- The fixed base of a three-axis stage: it is bolted to a machine, and a vertical column slides in it. 150 a year.
- Datum: middle of the machine's vertical pad (200 x 175 mm); y sideways, z up, depth out from the pad.
- Machine: M8 threads at y ±78, z 0 and ±70; 5 mm pins at y ±78, z 35.
- Four rail blocks, 34 mm wide, seat at depth 40, centred at y ±45, z ±47, with M4 threads on 26 x 26. One pair sets the column's direction.
- Nut bracket, 48 mm wide, seats at depth 31, y 0, with M5 threads on 34 (y) x 22 (z) and a 5 mm pin in its middle. It brings up to 1,200 N, up or down.
- The lift screw's bearing housing, 44 mm wide at y 0, travels with the column. At the top of the stroke it stands 34 mm above this part's underside, and it reaches in to depth 33.7.
- Two stopper bolts, M5, stand on top at y ±47, depth 31. Two others strike the underside at depth 28.
- Cable arm on the side at y -90: M5 at depths 9 and 34.5, z -46; a hand may load its end with 100 N.

Everything meets in one plate, so I mill it from 6061-T6, 180 x 158 x 40 mm, or 41.5 mm thick over the land for the blocks. The machine's side and the blocks' side take a set-up each, and the edge threads follow in a jig.

The machine's side is relieved 20 mm deep over 132 x 131 mm. Only a rim touches the pad, the bracket's screw heads disappear inside, and about 0.9 kg of aluminium goes. Two wells go 5 mm deeper, so that M4 x 20 screws reach the blocks. 

On the other side, a land 1.5 mm high guides the inner edges of one pair of blocks; the other pair settles on its rail. The bracket lies in a groove 9 mm deep, which runs the full height so that the bearing housing can rise into it. Its pin sits in a level slot, which carries the 1,200 N up and down and leaves the sideways fit to the groove. The machine's pins get a hole and a slot, so that their spacing can't jam.

The model, in CadQuery:

```python
"""Carriage. The host is the machine: its pad lies at x = -60.5, and depth runs from there along +x; y and z start at the pad's middle."""

import cadquery as cq

SIDES = (-1, 1)
PITCH = {3: 0.5, 4: 0.7, 5: 0.8, 6: 1.0, 8: 1.25}
CLEAR = {3: 3.4, 4: 4.5, 5: 5.5, 6: 6.6, 8: 9.0}
SINK = {3: 6.0, 4: 8.0, 5: 9.5, 6: 11.0, 8: 13.5}
LEAD_IN = 0.4
DOWEL_SLIP = 5.02
DOWEL_SLOT, DOWEL_SLOT_DEPTH = 6, 6  # of each pair of dowels one lies in a hole and one in a slot


def row(count, pitch, middle=0):
    return [middle + pitch * (k - (count - 1) / 2) for k in range(count)]


class Guide:
    """A profile rail with its blocks."""

    def __init__(self, overall, block_width, along, across):
        self.overall = overall
        self.block_width = block_width
        self.along = along
        self.across = across


BIG_GUIDE = Guide(overall=24, block_width=34, along=26, across=26)  # size 15, low
DATUM_H = 1.5
CARRIAGE_Z = 301
UPPER_BUMPER_X = -29.5
BUMPER_Y = 47
Z_RAIL_X = 3.5
Z_RAIL_Y = 45
CARRIAGE_FACE = Z_RAIL_X - BIG_GUIDE.overall
CARRIAGE_T, CARRIAGE_W, CARRIAGE_H, CARRIAGE_R = 40, 180, 158, (3, 2)
HOST_FACE = CARRIAGE_FACE - CARRIAGE_T
RELIEF, RELIEF_DEPTH, WELL_W, WELL_DEPTH = (132, 131, 6.5), 20, 40, 25
WELL_Y = row(2, RELIEF[0] - WELL_W)
Z_DATUM_Y, Z_DATUM_L = BIG_GUIDE.block_width / 2 - Z_RAIL_Y, 142  # the land on which the blocks at y = -45 bear
HOST_DOWEL_Z = 35
GROOVE_W, GROOVE_DEPTH = 48, 9
Z_BLOCK_Z, MOUNT_Y, MOUNT_Z = 47, 78, 70
ARM_Z = 255
ARM_SCREWS = (-51.5, -26)
BRACKET_SCREWS = (34, 22)
BRACKET_X = CARRIAGE_FACE - GROOVE_DEPTH
BRACKET_DOWEL = (BRACKET_X, 0, 0)  # it takes the thrust into a level slot of the carriage
CARRIAGE_BLOCK_HOLES = [
    (y, z)
    for s in SIDES
    for t in SIDES
    for y in row(2, BIG_GUIDE.across, s * Z_RAIL_Y)
    for z in row(2, BIG_GUIDE.along, t * Z_BLOCK_Z)
]
HOST_DOWELS = [(HOST_FACE, s * MOUNT_Y, HOST_DOWEL_Z) for s in SIDES]  # the pins stay with the host


def pocket(at, width, height, radius, depth):
    return (
        cq.Workplane("YZ", origin=(HOST_FACE, 0, 0))
        .pushPoints(at)
        .rect(width, height)
        .extrude(depth)
        .edges("|X")
        .fillet(radius)
    )


def tapped(body, face, at, size, depth):
    return (
        body.copyWorkplane(face)
        .pushPoints(at)
        .hole(size, depth)
        .pushPoints(at)
        .hole(size - PITCH[size], depth + 2 * PITCH[size])
    )


def dowel_hole(at, d, depth):
    r = d / 2
    return (
        cq.Workplane("XY", origin=at)
        .polyline([
            (0, 0),
            (0, r + LEAD_IN),
            (LEAD_IN, r),
            (depth, r),
            (depth, r - 0.1),
            (depth + 0.5, r - 0.1),
            (depth + 0.5, 0),
        ])
        .close()
        .revolve(360, (0, 0), (1, 0))
    )


def dowel_slot(at, depth):
    """It is long along y."""
    return cq.Workplane("YZ", origin=at).slot2D(DOWEL_SLOT, DOWEL_SLIP).extrude(depth)


carriage = (
    cq.Workplane("YZ", origin=(HOST_FACE, 0, 0))
    .rect(CARRIAGE_W, CARRIAGE_H)
    .extrude(CARRIAGE_T)
    .edges("|X")
    .fillet(CARRIAGE_R[0])
    .faces("|X")
    .edges()
    .fillet(CARRIAGE_R[1])
    .cut(pocket([(0, 0)], *RELIEF, RELIEF_DEPTH))
    .cut(pocket([(y, 0) for y in WELL_Y], WELL_W, *RELIEF[1:], WELL_DEPTH))
)

land = (
    cq.Workplane("YZ", origin=(CARRIAGE_FACE, 0, 0))
    .center((Z_DATUM_Y - GROOVE_W / 2) / 2, 0)
    .rect(-GROOVE_W / 2 - Z_DATUM_Y, Z_DATUM_L)
    .extrude(DATUM_H)
)
carriage = (
    carriage.union(land)
    .copyWorkplane(cq.Workplane("YZ", origin=(CARRIAGE_FACE, 0, 0)))
    .rect(GROOVE_W, CARRIAGE_H)
    .cutBlind(-GROOVE_DEPTH)
    .rarray(2 * MOUNT_Y, 2 * MOUNT_Z, 2, 2)
    .cboreHole(CLEAR[8], SINK[8], 9)
    .pushPoints([(s * MOUNT_Y, 0) for s in SIDES])
    .hole(CLEAR[8])
    .pushPoints(CARRIAGE_BLOCK_HOLES)
    .hole(CLEAR[4])
    .rarray(*BRACKET_SCREWS, 2, 2)
    .hole(CLEAR[5])
)

top = cq.Workplane("XY", origin=(0, 0, CARRIAGE_H / 2))
carriage = tapped(carriage, top, [(UPPER_BUMPER_X, s * BUMPER_Y) for s in SIDES], 5, 10.5)
side = cq.Workplane("XZ", origin=(0, -CARRIAGE_W / 2, 0))
carriage = tapped(carriage, side, [(x, ARM_Z - CARRIAGE_Z) for x in ARM_SCREWS], 5, 12)

carriage = (
    carriage.cut(dowel_hole(HOST_DOWELS[0], DOWEL_SLIP, 7))
    .cut(dowel_slot(HOST_DOWELS[1], DOWEL_SLOT_DEPTH))
    .cut(dowel_slot(BRACKET_DOWEL, -DOWEL_SLOT_DEPTH))
)

result = carriage
```
